- Rear wall of a guard round a small robot. Learners must see through it.
- Datum: table top for heights.
- Side posts: facing sides 1,020 mm apart. Each holds a channel 5.6 mm wide whose floor lies 10.75 mm inside the post's face.
- Below, the pane stands on a channel floor at 1.5 mm. Above, a rail's underside is at 840 mm and its channel floor at 850.75 mm.
- Corner brackets with 38 mm legs fill both upper corners, in the plane of the pane.
- It slides in from above before the top rail is fitted.
- The arm can throw a 130 g block at about 6.3 m/s: 2.6 J.
- Room temperature may vary by 20 K. 60 a year.

The pane must be clear and must not shatter when a block hits it, so I choose 5 mm polycarbonate over acrylic. It is routed from sheet in one go.

It measures 1,038.5 x 847.75 mm. That puts 9.25 mm of each side and of the top edge inside the profiles and leaves 1.5 mm free at each. Polycarbonate grows by about 0.065 mm per metre and kelvin, so 20 K adds 1.35 mm to the width, against 3 mm of room. The 5.6 mm channels allow for the sheet's thickness tolerance.

Both upper corners are cut out by 54 mm, with a 5 mm inner radius, to pass the brackets with nearly 7 mm to spare. The weak point is the opening of about 30 mm left beside each bracket. A finger fits through it, so a filler plate is needed there.

The part in CadQuery (millimetres):

```python
"""Rear pane, drawn flat about its centre: y points up, and y = 0 lies 425.375 mm above the table top."""

import cadquery as cq

TUBE = 40
WIDTH = 1080
TABLE_Z = 920
HEIGHT = 1800
SIDE = WIDTH / 2
POST_X = SIDE - TUBE / 2
PROFILE = 40
GUARD_X = (-POST_X, 540)
GUARD_SPAN_X = GUARD_X[1] - GUARD_X[0] - PROFILE
PANE_T = 5
PANE_BITE = 9.25
PANE_NOTCH = 54
SILL_T = 1.5
PANE_H = HEIGHT - PROFILE - TABLE_Z - SILL_T + PANE_BITE

width = GUARD_SPAN_X + 2 * PANE_BITE
height = PANE_H
notched = [(-1, 1), (1, 1)]

# room for the gussets
notches = (
    cq.Workplane("XY")
    .pushPoints([(u * width / 2, v * height / 2) for u, v in notched])
    .rect(2 * PANE_NOTCH, 2 * PANE_NOTCH)
    .extrude(PANE_T)
    .edges("|Z")
    .fillet(5)
)

pane = cq.Workplane("XY").rect(width, height).extrude(PANE_T).cut(notches)

result = pane
```
